This is the beating valve of a pool cleaner: a passage that closes itself as water runs and opens again when the flow stops. Positions run downstream from the mouth of the chamber that holds it.

- Chamber: 40.4 mm bore, 46 mm outside at its mouth. It turns in a socket of 46.6 mm, which continues upstream.
- Outlet pipe: 25.6 mm outside from +118 to +138 mm, with a barb 26.6 mm across in its first 6 mm. A loose ring of 30 mm bore may squeeze the joint from +126 to +132 mm.
- Flow 68 to 76 L/min. The chamber has the pressure of the outlet pipe's far end, where the bore is 22.4 mm.
- Suction of 0.3 bar tries to draw it into the chamber.
- Pass 8 mm dirt, which the cleaner's inlets let in.
- About 19 million beats a season in chlorinated water; the owner replaces it without tools.
- 20,000 a year, plus spares.

The throat must be narrow enough for the water to close it, yet pass 8 mm dirt. Open, it is an ellipse of 24.6 × 13 mm. At 70 L/min the water runs at 4.6 m/s there and 3.0 m/s at the pipe's far end, so the throat lies about 6 kPa below the chamber, before losses.

Two lips 2 mm thick fold between edges of about 2.9 mm, which open them again. Silicone of 50 Shore A is chosen for the repeated bending; its life is to be tested.

At 0.3 bar, suction pulls on the 40.4 mm bore with 38 N. A flange 45.6 mm across and 6 mm thick stops on the chamber's mouth, and the wall behind it is about 4.1 mm so that it doesn't roll in. Two ribs, 41.7 mm across, seal in the bore. The outlet has grooves for barb and ring.

It is moulded from liquid silicone on one core and stretched off, so no flash lies in the throat.

The model, in build123d:

```python
"""Diaphragm.

The heights named here are the brief's positions plus 12 mm. The solid's z = 0 is its inlet end,
6 mm upstream of the chamber's mouth, and Z runs downstream.
"""

from build123d import *

LEAD = 0.6
CHAMBER_FROM = 12
PASSAGE = [(34, 14.5, 14.5), (48, 14, 12.5), (66, 13, 9), (84, 12.3, 6.5), (100, 12.3, 8), (114, 12.3, 11), (126, 12.3, 12.3)]
LIP_T = 2
EDGE_T = 3
INLET_FROM, INLET_BELL_D, INLET_OD, INLET_FLANGE_D, INLET_NOSE_D = 6, 32, 37.6, 45.6, 42.8
SEAL_RIBS_S, SEAL_RIB_W, SEAL_RIB_D = (16, 23), 3, 41.7
OUTLET_TO, OUTLET_D = 150, 32
RING_FROM = 138
RING_TO = 144
RING_BORE = 30
INNER_FROM = 130
STUB_D = 25.6
BARB_D = 26.6
BARB_L = 6


def half_section(*corners, datum=0):
    """The sketch to revolve about Z, from (diameter, height) corners; the height datum becomes z = 0."""
    with BuildSketch(Plane.XZ) as section:
        Polygon(*((d / 2, z - datum) for d, z in corners), align=None)
    return section.sketch


def diaphragm_waist(edge, lip):
    """The diaphragm's flattened middle: its passage, with so much rubber at the edges and on the lips."""
    with BuildPart() as waist:
        for s, width, gap in PASSAGE:
            with BuildSketch(Plane.XY.offset(s - INLET_FROM)):
                Ellipse(width + lip + 2 * (edge - lip) * (1 - gap / width), gap + lip)
        loft()
    return waist.part


(first, inlet, _), (last, outlet, _) = PASSAGE[0], PASSAGE[-1]
barb_to, groove = INNER_FROM + BARB_L, RING_BORE + 0.4
seals = [corner for s in SEAL_RIBS_S for corner in
         ((INLET_OD, s - SEAL_RIB_W / 2), (SEAL_RIB_D, s - 0.4), (SEAL_RIB_D, s + 0.4), (INLET_OD, s + SEAL_RIB_W / 2))]
with BuildPart() as diaphragm:
    add(diaphragm_waist(EDGE_T, LIP_T))
    add(diaphragm_waist(0, 0), mode=Mode.SUBTRACT)
    # inlet, thick so that suction can't roll it in, with its tapered flange and its sealing ribs
    revolve(half_section((INLET_BELL_D, INLET_FROM), (INLET_NOSE_D, INLET_FROM), (INLET_FLANGE_D, CHAMBER_FROM - 2), (INLET_FLANGE_D, CHAMBER_FROM),
                         (INLET_OD, CHAMBER_FROM), *seals, (2 * (inlet + LIP_T), first), (2 * inlet, first), (2 * inlet + LEAD, INLET_FROM + 2),
                         datum=INLET_FROM), Axis.Z)
    # outlet with the grooves for the retaining ring and the pipe's barb
    revolve(half_section((2 * outlet, last), (2 * (outlet + LIP_T), last), (OUTLET_D, RING_FROM - 3), (OUTLET_D, RING_FROM), (groove, RING_FROM),
                         (groove, RING_TO), (OUTLET_D, RING_TO), (RING_BORE, OUTLET_TO), (2 * (outlet + LEAD), OUTLET_TO),
                         (2 * outlet, OUTLET_TO - LEAD), (2 * outlet, barb_to), (BARB_D - (STUB_D - 2 * outlet), barb_to), (2 * outlet, INNER_FROM),
                         datum=INLET_FROM), Axis.Z)

result = diaphragm.part
```
